Where a toy's propeller shaft leaves its motor capsule, a soft cup seal keeps the water out. The part wanted here shuts that seal in and keeps a store of grease in front of it.

- The capsule's nose is ABS, 7.4 mm across, and straight for 2.0 mm back from its end face. Behind that it flares.
- The seal lies in a bore of 4.9 mm in the end face, with its open side outward. Its outer lip takes up the outer 0.5 mm of the bore; its inner lip must stay free.
- The shaft is 1.5 mm, turns at 9,000 rpm and must not be touched.
- The propeller's hub begins 2.0 mm in front of the end face.
- Chlorinated water to 1 m depth.
- The joint is never opened.
- Required: 100,000 a year.

With only 2 mm between nose and hub, the cap must be thin. Its front is 1.6 mm thick, which leaves 0.4 mm to the turning hub.

It is a small moulded ABS cup, 9.8 mm across. Its socket is 7.52 mm wide and 1.5 mm deep: 0.06 mm a side for solvent cement, and short enough to stop before the nose flares.

Inside the front is a pocket for grease, 3.8 mm across and 0.6 mm deep. It is narrower than the seal's bore, so a ledge of 0.55 mm stands in front of the outer lip and keeps the seal in, while the inner lip faces only grease. The pocket holds about 6 mm3 round the shaft.

The shaft passes through a 1.8 mm hole with 0.15 mm of room all round, so it doesn't rub and little grease escapes. The outer front edge is chamfered by 0.8 mm.

The model, in CadQuery:

```python
"""Seal cap."""

import cadquery as cq

SHAFT_D = 1.5
NOSE_D = 7.4
CAP_T, CAP_WALL, GREASE_D, GREASE_L = 1.6, 1.2, 3.8, 0.6  # the cap holds a pocket of grease against the seal
CEMENT = 0.12  # room across the nose in its cemented socket


def rod(x0, x1, d):
    return cq.Workplane("YZ", origin=(x0, 0, 0)).circle(d / 2).extrude(x1 - x0)


result = (
    rod(-CAP_T, 1.5, NOSE_D + 2 * CAP_WALL)
    .faces("<X")
    .edges()
    .chamfer(0.8)
    .cut(rod(0, 2, NOSE_D + CEMENT))
    .cut(rod(-GREASE_L, 0, GREASE_D))
    .cut(rod(-2, 0, SHAFT_D + 0.3))
)
```
